The base carries a desktop robot arm and holds the cells that balance it. Datum: the turning axis at desk level, x to the rear, z up.

1. A flat gearbox rests on it at z = 6.8. A 6 mm stub under the gearbox hangs down on the axis to z = 0.3.
2. Three stacked rings fill z = 5 to 30.5, with a cap on top. Both are held at three points 37 mm from the axis, at 60°, 180° and 300°. The rings' holes are 6.3 mm at their narrowest. The rings end flat at x = 31.2, where each has a 6 mm wide tab on y = 0. The tab passes through the wall ahead of the cells to a 14 mm wide head, which reaches x = 35.9.
3. Four IEC R20 cells, at most 34.2 × 61.5 mm, lie in two rows at y = ±18.6, between 0.4 mm contact plates with their backs at x = 36.3 and 168.7. The two in front are 18 mm wide, each centred on its row; the one behind spans both rows and is 55.2 mm wide.
4. A lid closes the cells in at z = 35, screwed down at (62, ±39.5) and (172.8, 0).
5. The product's mass centre, 1.2 kg in all, moves up to 55 mm from (57, 0). It must not tip.
6. Desk space: 260 × 180 mm.
7. 100,000 a year.

Tipping decides the outline. The drum's plate and the cell tub alone give an edge only 47 mm from (57, 0), and the mass centre moves 55 mm. Two side feet, 160 mm across, move the nearest edge out to about 64 mm.

Everything is one ABS injection moulding, since plate, tub, posts and feet share one pull. The tub has 1.8 mm walls, and panels sunk into its underside bring most of the floor to the same thickness. Its cradles have a 17.2 mm radius, which takes the largest cell of 34.2 mm. Guides let the contact plates slide in from above, and ribs back them.

The three ring posts taper from 6.2 mm and stop at z = 30.2, which is 0.3 mm below the top of the stack, so their screws clamp the rings and not the posts. A raised ring carries the gearbox, and a 13 mm hole clears its stub.

The plate is cored from below to a 1.8 mm skin with ribs, and the lid's side posts are cored from both ends. Thick lumps would sink and slow the cycle. Left plain, the rear screw post, at (172.8, 0), would be such a lump: 6 mm of solid plastic from the floor up to its screw hole at z = 25.2. So it is cored from below, 3 mm across at z = 0 and up to z = 23.7. That leaves a 1.6 mm wall round the core and 1.5 mm between it and the screw hole.

CAD program (CadQuery, mm):

```python
"""Base."""

import math
import cadquery as cq

DRAFT, FINE = 1, 0.6  # degrees; FINE on ribs, bores and faces that locate
WALL = 1.8
PILOT = 2.1
BOX_FACE = 14.5
PIVOT_END = 21
DRUM_R = 51
PLATE_H = 5
FOOT_SPAN, FOOT_ROOT, FOOT_TIP, FOOT_TIP_H, FOOT_GROOVES = 160, 20.5, 15, 3.8, (-2.9, 2.9)
RING_PITCH = 8.5
RING_TOP = PLATE_H + 3 * RING_PITCH
POST_R, POST_D = 37, 6
TUB_FRONT, TUB_END, TUB_W, TUB_H, TUB_R, TUB_FLOOR = 31.5, 177.6, 79, 35, 15, 2.8
TUB_SLOT = 6.4
SIDE_POST_X, SIDE_POST_D, REAR_POST_X = 62, 16, 172.8
M5_Z = PIVOT_END + 0.3  # the gearbox's middle; the stub under it hangs in a hole of the plate
CELL_L = 61
CELL_Y = 18.6
CELL_X = 41.5
CRADLE_R = 17.2
CONTACT_T = 0.4
CONTACT_W = 18
CONTACT_OFF = 5.2
FRONT_CONTACT_X, REAR_CONTACT_X = CELL_X - CONTACT_OFF, CELL_X + 2 * CELL_L + CONTACT_OFF


def polar(r, angle):
    return r * math.cos(math.radians(angle)), r * math.sin(math.radians(angle))


def both_sides(*places):
    return [(x, side * y) for x, y in places for side in (1, -1)]


POSTS = [polar(POST_R, a) for a in (60, 180, 300)]
SIDE_POSTS = both_sides((SIDE_POST_X, TUB_W / 2))
REAR_POST = [(REAR_POST_X, 0)]


def level(z):
    return cq.Workplane("XY", origin=(0, 0, z))


def area(x0, x1, y0, y1, radius=0):
    """A rectangle between limits."""
    sketch = cq.Sketch().push([((x0 + x1) / 2, (y0 + y1) / 2)]).rect(abs(x1 - x0), abs(y1 - y0)).reset()
    return sketch.vertices().fillet(radius).reset() if radius else sketch


def tub_outline(inset=0.0, front=TUB_FRONT):
    sketch = area(front + inset, TUB_END - inset, inset - TUB_W / 2, TUB_W / 2 - inset)
    return sketch.vertices(">X").fillet(TUB_R - inset).reset()


def drafted(sketch, start, end, angle=DRAFT):
    """Extrudes the sketch from start to end along z, with every side leaning in by the draft."""
    return level(start).placeSketch(sketch).extrude(end - start, taper=angle)


def boss(places, d, start, end, angle=FINE):
    """Round bosses or cored holes, d across at start and narrowing toward end."""
    height = abs(end - start)
    small = d / 2 - height * math.tan(math.radians(angle))
    cone = cq.Solid.makeCone(d / 2, small, height, cq.Vector(0, 0, start), cq.Vector(0, 0, end - start))
    return cq.Workplane(obj=cq.Compound.makeCompound([cone.moved(cq.Location(cq.Vector(x, y, 0))) for x, y in places]))


def pilot(places, d, mouth, end):
    """Cored holes for tapping screws, d across halfway down."""
    return boss(places, d + abs(end - mouth) * math.tan(math.radians(FINE)), mouth, end)


def web(low, high, start, end, angle=DRAFT, plane="YZ"):
    """A long bar left standing in a pocket, low to high across at start and widening toward end."""
    spread = abs(end - start) * math.tan(math.radians(angle))
    points = [(low, start), (high, start), (high + spread, end), (low - spread, end)]
    return cq.Workplane(plane).polyline(points).close().extrude(2 * TUB_END, both=True)


tip, root = FOOT_SPAN / 2, DRUM_R - 3

# battery tub with its two side posts
base = drafted(tub_outline(0, TUB_FRONT + 0.9), TUB_H, 0, FINE).union(boss(SIDE_POSTS, SIDE_POST_D, TUB_H, 0))

# the drum's plate
plate = boss([(0, 0)], 2 * DRUM_R, 0, PLATE_H, DRAFT).faces(">Z").edges().fillet(0.6)
base = base.union(plate)

# the feet fall toward their tips
plan = (
    cq.Sketch()
    .polygon([
        (-FOOT_ROOT / 2, root),
        (FOOT_ROOT / 2, root),
        (FOOT_TIP / 2, tip),
        (-FOOT_TIP / 2, tip),
        (-FOOT_ROOT / 2, root),
    ])
    .vertices(">Y")
    .fillet(2)
    .reset()
)
fall = (PLATE_H - FOOT_TIP_H) / (tip - root)
above = (
    cq.Workplane("YZ")
    .polyline([
        (root - 10, PLATE_H + 10 * fall),
        (tip + 10, FOOT_TIP_H - 10 * fall),
        (tip + 10, 2 * PLATE_H),
        (root - 10, 2 * PLATE_H),
    ])
    .close()
    .extrude(FOOT_ROOT, both=True)
)
foot = drafted(plan, 0, PLATE_H + 1).cut(above)
foot = foot.faces(">Z").edges("not <Y").fillet(0.7)
base = base.union(foot).union(foot.mirror("XZ"))

# the tub's front wall stands on the plate
base = base.union(drafted(area(TUB_FRONT - 0.1, TUB_FRONT + 2.5, 0.4 - TUB_W / 2, TUB_W / 2 - 0.4), 0, TUB_H, FINE))
base = base.cut(drafted(tub_outline(WALL), TUB_H, TUB_FLOOR, FINE))

# ridge between the rows of cells
base = base.union(drafted(area(CELL_X, REAR_CONTACT_X - 4, -4.2, 4.2, 2), TUB_FLOOR, TUB_FLOOR + 5))

# cradles for the cells
cells = (
    cq.Workplane("YZ", origin=(CELL_X, 0, 0))
    .pushPoints([(y, TUB_FLOOR + CRADLE_R - 0.1) for y in (CELL_Y, -CELL_Y)])
    .circle(CRADLE_R)
    .extrude(TUB_END - CELL_X)
)
for k in range(4):
    x = CELL_X + CELL_L * (k + 0.5) / 2 - 3
    cradle = drafted(area(x, x + 1.3, 1 - TUB_W / 2, TUB_W / 2 - 1), TUB_FLOOR, TUB_FLOOR + 9, FINE)
    base = base.union(cradle.cut(cells))

# guides that the contacts slide into
edge = CONTACT_W / 2 + 0.1
for x, wall, way, lips in (
    (FRONT_CONTACT_X, TUB_FRONT + 1, 1, (CELL_Y - edge, CELL_Y + edge)),
    (REAR_CONTACT_X, TUB_END - 1, -1, (CELL_Y + edge,)),
):
    for side in (1, -1):
        for y in lips:
            out = math.copysign(1, y - CELL_Y)
            arm = area(wall, x + way * 1.9, side * y, side * (y + 1.5 * out))
            lip = area(x + way * (CONTACT_T + 0.15), x + way * 1.9, side * (y - 1.6 * out), side * (y + out))
            guide = drafted(arm, TUB_FLOOR, TUB_FLOOR + 22, FINE).union(drafted(lip, TUB_FLOOR, TUB_FLOOR + 22, FINE))
            base = base.union(guide)

# straight ribs behind the contacts
for x, wall in ((FRONT_CONTACT_X, TUB_FRONT + 1), (REAR_CONTACT_X, TUB_END - 1)):
    for y in (CELL_Y - 5.6, CELL_Y + 5.6, 5.6 - CELL_Y, -5.6 - CELL_Y):
        rib = (
            cq.Workplane("YZ", origin=(wall, 0, 0))
            .polyline([
                (y - 0.75, TUB_FLOOR),
                (y + 0.75, TUB_FLOOR),
                (y + 0.47, TUB_FLOOR + 27),
                (y - 0.47, TUB_FLOOR + 27),
            ])
            .close()
            .extrude(x - wall)
        )
        base = base.union(rib)

# bosses for the lid's screws
base = base.union(boss(SIDE_POSTS + REAR_POST, 6.2, TUB_FLOOR, TUB_H))
base = base.union(drafted(area(REAR_POST_X, TUB_END - 1, -1, 1), TUB_FLOOR, TUB_H, FINE))

# the side posts are cored from below and from above
half = TUB_W / 2
base = base.cut(boss(SIDE_POSTS, SIDE_POST_D - 4.4, 0, 23.5).cut(web(0.3 - half, half - 0.3, 0, 23.5, FINE)))
spread = 9 * math.tan(math.radians(FINE))
base = base.cut(
    boss(SIDE_POSTS, SIDE_POST_D - 3.4, TUB_H, TUB_H - 9)
    .cut(web(-half - 0.1, half + 0.1, TUB_H, TUB_H - 9, FINE))
    .cut(boss(SIDE_POSTS, 6 + 2 * spread, TUB_H - 9, TUB_H))
)

# seat for the gearbox
base = base.union(level(PLATE_H).circle(17.5).circle(16.2).extrude(M5_Z - BOX_FACE - PLATE_H))
base = base.union(boss(POSTS, POST_D + 0.2, PLATE_H, RING_TOP - 0.3))
base = base.cut(pilot(POSTS, PILOT, RING_TOP, RING_TOP - 11))
base = base.cut(pilot(SIDE_POSTS + REAR_POST, PILOT, TUB_H, TUB_H - 9.8))

# ribbed underside of the plate and the feet
depth = PLATE_H - WALL
hub_r = 22 + depth * math.tan(math.radians(DRAFT))
pockets = (
    boss([(0, 0)], 2 * (DRUM_R - WALL), 0, depth, DRAFT)
    .cut(web(TUB_FRONT - 0.5, DRUM_R, 0, depth, plane="XZ"))
    .cut(boss([(0, 0)], 2 * hub_r, depth, 0, DRAFT))
)
for angle in (0, 60, 120):
    pockets = pockets.cut(web(-0.65, 0.65, 0, depth).rotate((0, 0, 0), (0, 0, 1), angle))
base = base.cut(pockets).cut(boss([(0, 0)], 2 * 20.6, 0, depth, DRAFT))
for side in (1, -1):
    base = base.cut(drafted(area(-5.5, 5.5, side * (DRUM_R + 0.5), side * (tip - 2)), 0, 1.4))
base = base.cut(boss(POSTS, 3, 0, RING_TOP - 12.5))
base = base.cut(boss(REAR_POST, 3, 0, TUB_H - 11.3))  # the rear screw post is cored from below too

# grooves run along the feet and down their tips
for start, depth in ((DRUM_R + 0.3, 2.2), (tip - 1, PLATE_H)):
    for x in FOOT_GROOVES:
        for side in (1, -1):
            groove = area(x - 0.8, x + 0.8, side * start, side * (tip + 1))
            base = base.cut(drafted(groove, PLATE_H, PLATE_H - depth))

# shallow panels and a channel under the tub
panels = drafted(tub_outline(2.4), 0, 1).cut(web(-4.2, 4.2, 0, 1))
for x in (70, 105, 140):
    panels = panels.cut(web(x, x + 1.3, 0, 1, plane="XZ"))
base = base.cut(panels)
base = base.cut(drafted(area(CELL_X + 1.7, REAR_CONTACT_X - 5.7, -2.5, 2.5, 1), 0, TUB_FLOOR + 3.3))
base = base.cut(level(0).circle(13 / 2).extrude(PLATE_H))

# slot for the rings' tabs
slot = area(TUB_FRONT - 1, TUB_FRONT + 3, -TUB_SLOT / 2 - 0.3, TUB_SLOT / 2 + 0.3)
result = base.cut(drafted(slot, TUB_H, PLATE_H, FINE))
```
